A pressure gauge's small gear train runs between two plates. This is the front one.

- Positions in mm from the pointer's axis, x to the right, y up.
- Shafts: the pinion's at (0, 0) and the sector's at (5.13, -14.10). Both have stainless pivots of 1.15 mm, run without oil, and must stay 15 mm apart for the 0.3 module teeth.
- Two pillars carry the plate, at (-5, 5) and (-4, -12), each with an M2 screw through it.
- The dial lies 3 mm in front of the pillars' ends. Between them goes a spacer, at least 1.5 mm thick.
- One dial screw, M2 at (4, -12), reaches 0.4 mm behind the plate's back.
- Loads are the few newtons of the link.
- 1,600 a year.

Dry stainless pivots run well in brass, so the plate is its own bearing and needs no bushes. It is laser-cut from 1 mm C260 sheet, which leaves 2 mm for the spacer under the dial.

The two bearing holes are reamed to 1.2 mm, 0.05 over the pivots. A laser-cut edge would be too rough, and too loose in size, for teeth of 0.3 module.

The outline is the smallest that serves: a line round both pillars and both shafts, 2.5 mm outside their centres.

Three holes of 2.2 mm clear M2 screws. Two lie over the pillars; the third lets the end of the short dial screw through. That third hole comes close to the sector's bearing, with only 0.7 mm of brass between them. It is enough for a few newtons, but it is the plate's weakest place.

The model, in OpenSCAD:

```openscad
// Movement plate.

$fn = 96;

clear_2 = 2.2;  // clearance hole for an M2 screw
dial_screws = [[-4, -12], [4, -12]];
gear_module = 0.3;
pinion_teeth = 10;
sector_teeth = 90;
sector_bearing = -70;

t = 1;
bearing = 1.2;
pillars = [[-5, 5], dial_screws[0]];
edge = 2.5;

function polar(r, angle) = [r * cos(angle), r * sin(angle)];

sector_at = polar(gear_module * (pinion_teeth + sector_teeth) / 2, sector_bearing);

corner = [0, 0];
hole = dial_screws[1];

module discs(d, places) {
    for (p = places)
        translate(p) circle(d = d);
}

linear_extrude(t)
    difference() {
        offset(r = edge)
            polygon([pillars[0], pillars[1], sector_at, corner]);
        discs(clear_2, [pillars[0], pillars[1], hole]);
        discs(bearing, [[0, 0], sector_at]);
    }
```
